Design the jaw for slot 3 of a rotary axis's three-jaw scroll chuck. Depths are from the chuck's front face, radii from its axis.

- Work: bars of 3 to 28 mm, gripped from outside; rings up to 110 mm outside, gripped in bores of 35 to 80 mm.
- Slot: radial, open at the rim, 14 mm wide, 20 deep. Ribs at depths 4 to 12 narrow it to 8.
- Scroll: a spiral land 3 mm wide, pitch 6, from depth 15.05 to 19. Its middle grows from radius 21.75 to 33.75 in two turns, counterclockwise from the front. With the gripping face at radius 7, it crosses this slot at 23.75 and 29.75.
- The machine's base lies 65 mm from the axis.
- Grip: 4.3 kN, inward or outward, on two turns; cutting 200 N.
- The jaws differ in tooth position and mustn't be confused.
- Stone dust, metal chips.
- Yearly need: 500.

The jaw slides under load in stone dust, so it is milled from 16MnCr5, case-hardened, and ground on guides and gripping faces.

The nose is bevelled to 120°, so three jaws can close on a 3 mm bar. Outward-facing steps 13.5 and 29 mm from the gripping face hold bores of about 30 to 59 and 59 to 90 mm. The jaw is 43 mm long: opened for a 32 mm bar it reaches radius 59, 6 mm clear of the base.

Grooves 8.03 mm high straddle the slot's 8 mm ribs and stop tipping.

Six teeth, 2.8 mm thick (2.6 on average), start 7.75 mm from the gripping face, where this slot meets the spiral's gaps. Their outer faces, of radius 19.5 mm, and inner ones, of 36, clear the land's tightest and widest curves, 20.25 and 35.25. Two teeth share the grip: 2,150 N x 2 mm / (14 x 2.6² / 6) = 273 MPa in bending.

Three dots identify it.

The model, in build123d:

```python
"""Jaw 3: x outward from the gripping face, z from the chuck's front face toward the work, so that depths are negative."""

from math import pi, radians, tan
from build123d import *

JAWS = (240, 0, 120)
MARK_D = 2
MARK_DEPTH = 0.4
MARK_PITCH = 4
MARK_X = 36
GRIP = 14
SLOT_W = 14
NECK_W = 8
RIB_TOP = -4
RIB_FOOT = -12
JAW_PLAY = 0.03
JAW_L, JAW_W, JAW_LAND, JAW_SOLE, JAW_TOOTH_Z = 43, SLOT_W - JAW_PLAY, 2, -14.8, -18.5
JAW_STEPS = [(13.5, 20), (29, 13), (JAW_L, 6)]  # length, height
STEP_R, STEP_SEAT, STEP_DROP, HEEL_EDGE = 25, 8, 0.7, 0.7  # each step falls away beyond its seat
SERRATIONS = [(-0.4, z, 3) for z in (3.5, 9, 14.5)]  # x, z, diameter: round instead of vee
SERRATIONS += [(x - 0.3, z - down, 2) for x, z in JAW_STEPS[:2] for down in (2.4, 5.4)]
SCROLL_PITCH = 6
SCROLL_START = 21.75
TOOTH_T, TOOTH_CONVEX, TOOTH_CONCAVE = 2.8, 19.5, 36  # jaw teeth clear the spiral's tightest and widest turn


def face_at(z):
    return Plane.XY.offset(z)


def jaw_teeth(number):
    """Where a jaw's teeth stand: each jaw's a third of a pitch further out than the last one's; two always drive."""
    first = (SCROLL_START + SCROLL_PITCH * (0.5 + JAWS[number - 1] / 360) - GRIP / 2) % SCROLL_PITCH
    return [x for x in (first + k * SCROLL_PITCH for k in range(8)) if SCROLL_PITCH / 2 < x < JAW_L]


def marks(number):
    """Where the dots of a jaw's number lie, along the jaw or its slot."""
    return [MARK_X - k * MARK_PITCH for k in range(number)]


JAW_BEVEL = (JAW_W - JAW_LAND) / 2 * tan(radians(30))
SPIRAL_OFFSET = SCROLL_PITCH / (2 * pi)  # the spiral's arcs centre this far beside the jaw's middle
GUIDE = (RIB_FOOT - JAW_PLAY / 2, RIB_TOP + JAW_PLAY / 2)
JAW_WAIST = NECK_W - 0.6


def jaw_plan(length):
    """A jaw from the front: bevelled to its gripping face, and rounded at the step for gripping in a bore."""
    heel = length - STEP_R + (STEP_R ** 2 - JAW_W ** 2 / 4) ** 0.5
    with BuildSketch() as plan:
        with BuildLine():
            Polyline((heel, JAW_W / 2), (JAW_BEVEL, JAW_W / 2), (0, JAW_LAND / 2), (0, -JAW_LAND / 2), (JAW_BEVEL, -JAW_W / 2), (heel, -JAW_W / 2))
            ThreePointArc((heel, -JAW_W / 2), (length, 0), (heel, JAW_W / 2))
        make_face()
    return plan.sketch


number = 3

with BuildPart() as part:
    for length, height in JAW_STEPS:
        extrude(Pos(0, 0, JAW_SOLE) * jaw_plan(length), height - JAW_SOLE, dir=(0, 0, 1))
    with Locations([(x + STEP_SEAT, 0, z) for (x, _), (_, z) in zip(JAW_STEPS, JAW_STEPS[1:])]):
        Box(JAW_L, JAW_W, STEP_DROP, align=(Align.MIN, Align.CENTER, Align.MAX), mode=Mode.SUBTRACT)
    chamfer(part.edges().filter_by(GeomType.CIRCLE).group_by(Axis.X)[-1].sort_by(Axis.Z)[-1], HEEL_EDGE)
    for x in jaw_teeth(number):
        with BuildSketch(face_at(JAW_SOLE)):
            with Locations((x + TOOTH_T / 2 - TOOTH_CONVEX, SPIRAL_OFFSET)):
                Circle(TOOTH_CONVEX)
            with Locations((x - TOOTH_T / 2 - TOOTH_CONCAVE, SPIRAL_OFFSET)):
                Circle(TOOTH_CONCAVE, mode=Mode.SUBTRACT)
            add(jaw_plan(JAW_L), mode=Mode.INTERSECT)
        extrude(amount=JAW_SOLE - JAW_TOOTH_Z, dir=(0, 0, -1))
    with BuildSketch(Plane.YZ), Locations([(way * (JAW_WAIST + JAW_W) / 2, sum(GUIDE) / 2) for way in (-1, 1)]):
        Rectangle(JAW_W, GUIDE[1] - GUIDE[0])
    extrude(amount=JAW_L, mode=Mode.SUBTRACT)
    for x, z, d in SERRATIONS:
        with Locations(Plane.XZ), Locations((x, z)):
            Hole(d / 2)
    with Locations(Plane.XZ.offset(JAW_WAIST / 2)), Locations([(x, sum(GUIDE) / 2) for x in marks(number)]):
        Hole(MARK_D / 2, MARK_DEPTH)

result = part.part
```
